A toy-size motor turning at up to 11,000 rpm drives an acetal gear through this part, which must advance the gear by one tooth a turn. The motor's 2 mm shaft ends 9 mm in front of the can and has a knurl 0.05 mm proud, and a 6.1 mm bearing boss stands 1.6 mm out of the can; the gear has 30 straight teeth of module 0.5 and 20° pressure angle, 3 mm wide, and its axis crosses at right angles 10 mm to the side of the shaft and 10 mm in front of the can. The thrust along the shaft reaches 10 N, the box is greased and leaves a radius of 4 mm free except toward the gear, and 200,000 are needed a year.

One tooth a turn means a single-start worm with a lead of π × 0.5 = 1.57 mm. The gear's pitch radius is 7.5, so the 10 mm between the axes leaves a pitch diameter of 5 for the worm.

I mould it in PA6, because nylon runs well on the acetal gear and needs no thread cutting. The mould splits along the axis, and a core pin from each end forms the bore.

The worm starts 3 mm from the can, clear of the bearing boss, and is 10 mm long. That puts 6 mm of it on the shaft and carries the thread 3 mm past the gear's centre. The bore is 1.94, so it presses on the 2 mm shaft and the knurl bites. Under the thread's root, 3.75 across, 0.9 of wall remains. The ends of the thread are bevelled, and a groove 0.1 wider than half the lead keeps the mesh free.

CAD program (build123d, mm):

```python
"""Worm. Single start, right-handed, pressed on the motor's knurl. z runs away from the can and starts 3 mm in front of it; the gear lies on +x"""

import math
from build123d import *

FINE_DRAFT = 0.6  # degrees, unless told otherwise; the bore here has none
WORM_MODULE = 0.5
PRESSURE_ANGLE = 20
BACKLASH = 0.1
WORM_D, WORM_L, WORM_START = 5, 10, 3  # pitch diameter, length, distance from the can
SHAFT_D = 3
PIN_D = 2  # motor shaft
PRESS_FIT = 0.06
PRESS_BORE = SHAFT_D - PRESS_FIT
WORM_BORE = PIN_D - PRESS_FIT
MOTOR_FRONT = -10  # front of the can, from the gear's axis


def tan(degrees):
    return math.tan(math.radians(degrees))


CENTRE = [(0, 0)]


def column(spots, d, root, tip, mode=Mode.ADD, draft=FINE_DRAFT):
    """Round bosses or cored holes along z: d across at the tip, wider by the draft at the root."""
    height = abs(tip - root)
    radii = d / 2 + height * tan(draft), d / 2
    with Locations(*[(x, y, (root + tip) / 2) for x, y in spots]):
        if draft:
            Cone(*(radii if tip > root else radii[::-1]), height, mode=mode)
        else:
            Cylinder(d / 2, height, mode=mode)


def lead_in(spots, d, mouth, way, size=0.3):
    """Chamfers the mouth of holes that run from there up (way 1) or down (-1)."""
    column(spots, d - 0.2, mouth, mouth + way * (size + 0.1), Mode.SUBTRACT, 45)


def turned(points, rounds=()):
    """A body of revolution about z from (r, z) corners; rounds lists (corner number, radius)."""
    with BuildPart() as body:
        with BuildSketch(Plane.XZ) as section:
            with BuildLine():
                Polyline(*points, close=True)
            make_face()
            for k, radius in rounds:
                fillet(section.vertices().sort_by_distance((*points[k], 0))[0], radius)
        revolve(axis=Axis.Z)
    return body.part


def press_bore(low, high, d=PRESS_BORE):
    column(CENTRE, d, low, high, Mode.SUBTRACT, 0)
    lead_in(CENTRE, d, low, 1, 0.25)
    lead_in(CENTRE, d, high, -1, 0.25)


lead = math.pi * WORM_MODULE
root, tip = WORM_D / 2 - 1.25 * WORM_MODULE, WORM_D / 2 + WORM_MODULE
half = lambda r: lead / 4 + BACKLASH / 2 + (r - WORM_D / 2) * tan(PRESSURE_ANGLE)
with BuildPart() as groove:
    with BuildSketch(Plane.XZ):
        Polygon((root, -half(root)), (tip + 0.1, -half(tip + 0.1)), (tip + 0.1, half(tip + 0.1)), (root, half(root)), align=None)
    sweep(path=Edge.make_helix(lead, lead, WORM_D / 2), is_frenet=True)
mesh = -MOTOR_FRONT - WORM_START  # a thread stands on +x here
with BuildPart() as worm:
    add(turned([(0, 0), (root + 0.3, 0), (tip, 0.8), (tip, WORM_L - 0.8), (root + 0.3, WORM_L), (0, WORM_L)]).rotate(Axis.Z, 45))
    for k in range(-6, 3):
        add(groove.part.moved(Location((0, 0, mesh + (k + 0.5) * lead))), mode=Mode.SUBTRACT)
    press_bore(0, WORM_L, WORM_BORE)

result = worm.part
```
